This beam forms one long side of the plinth under a 3,600 kg wafer grinder. The same part must serve left and right.

Measure x from the machine's centreline, y from its front and z from the floor.

- Below: pads at z = 98.4, over levelling feet at y = 160, 1,192 and 2,490.
- Inside: five cross members end at x = 605.85, at y = 118, 520, 1,130, 2,070 and 2,440.
- On top, at z = 200: a cover rail with M8 screws at y = 170, 1,000 and 2,000, and a cabinet floor with M8 screws at y = 2,320 and 2,650, all at x = 643.95. Four upright panel pins stand at x = 671.
- Behind: an end plate begins at y = 2,775.24.
- Worst load: a quarter of the machine, 8.8 kN, at y = 2,070 between two feet.
- Room: from y = 80, and out to x = 685.
- Clean room, occasional drips. 60 a year.

Between the second and third feet the beam spans 1,298 with 8.8 kN on it, so bending sets the section.

The moment is 8,800 N x 878 x 420 / 1,298 = 2.5 kN m. S235 box section of 76.2 x 101.6 x 6.35 has a section modulus of about 55 cm³, which gives 45 MPa, about a fifth of the steel's yield. Its height also fills the space between pads and cover rail exactly. It is sawn to 2,695, drilled, tapped, welded into the plinth and painted black.

With its inner face at x = 605.85, the beam's middle lies at 643.95, right under the M8 screws. All five threads therefore sit on the centreline of the top wall, and the beam fits either side of the machine without a mirrored version. The wall of 6.35 gives M8 five turns of thread, so no nuts or inserts are needed inside a closed tube.

CAD program (OpenSCAD, mm):

```openscad
// Plinth side. x = 0 and z = 0 lie on the beam's axis, 643.95 from the machine's
// centreline and 149.2 above the floor; y counts from the machine's front.

$fn = 96;

LENGTH = 2780;
PLINTH_TOP = 200;
FRONT_DEPTH = 80;
TUBE = 38.1;  // cover frame
TUBE_WALL = 3;
PITCH = 1.25;  // M8

BEAM_W = 76.2;
BEAM_H = 101.6;
BEAM_WALL = 6.35;
FLOOR_T = 4.76;
BEAM_Z = PLINTH_TOP - BEAM_H / 2;

SCREW_D = 8;
SCREW_LENGTH = 16;
SILL_SCREWS = [for (y = [170, 1000, 2000]) [0, y, BEAM_H / 2 + TUBE_WALL]];
CABINET_SCREWS = [for (y = [2320, 2650]) [0, y, PLINTH_TOP + FLOOR_T - BEAM_Z]];

eps = 0.1;

module rounded_rectangle(w, h, r) {
    offset(r = r) square([w - 2 * r, h - 2 * r], center = true);
}

// Extrudes an (x, z) profile along y, from y0 to y1.
module prism_y(y0, y1) {
    translate([0, y1, 0]) rotate([90, 0, 0]) linear_extrude(y1 - y0) children();
}

// Box section about the y axis.
module tube(y0, y1, w, h, wall) {
    difference() {
        prism_y(y0, y1) rounded_rectangle(w, h, 1.5 * wall);
        prism_y(y0 - eps, y1 + eps)
            rounded_rectangle(w - 2 * wall, h - 2 * wall, 0.5 * wall);
    }
}

// Tapped holes for a set of screws, four pitches deeper than their tips.
module taps(seats) {
    depth = SCREW_LENGTH + 4 * PITCH;
    for (seat = seats)
        translate(seat - [0, 0, depth]) cylinder(d = SCREW_D, h = depth);
}

difference() {
    tube(FRONT_DEPTH, LENGTH - FLOOR_T, BEAM_W, BEAM_H, BEAM_WALL);
    taps(SILL_SCREWS);
    taps(CABINET_SCREWS);
}
```
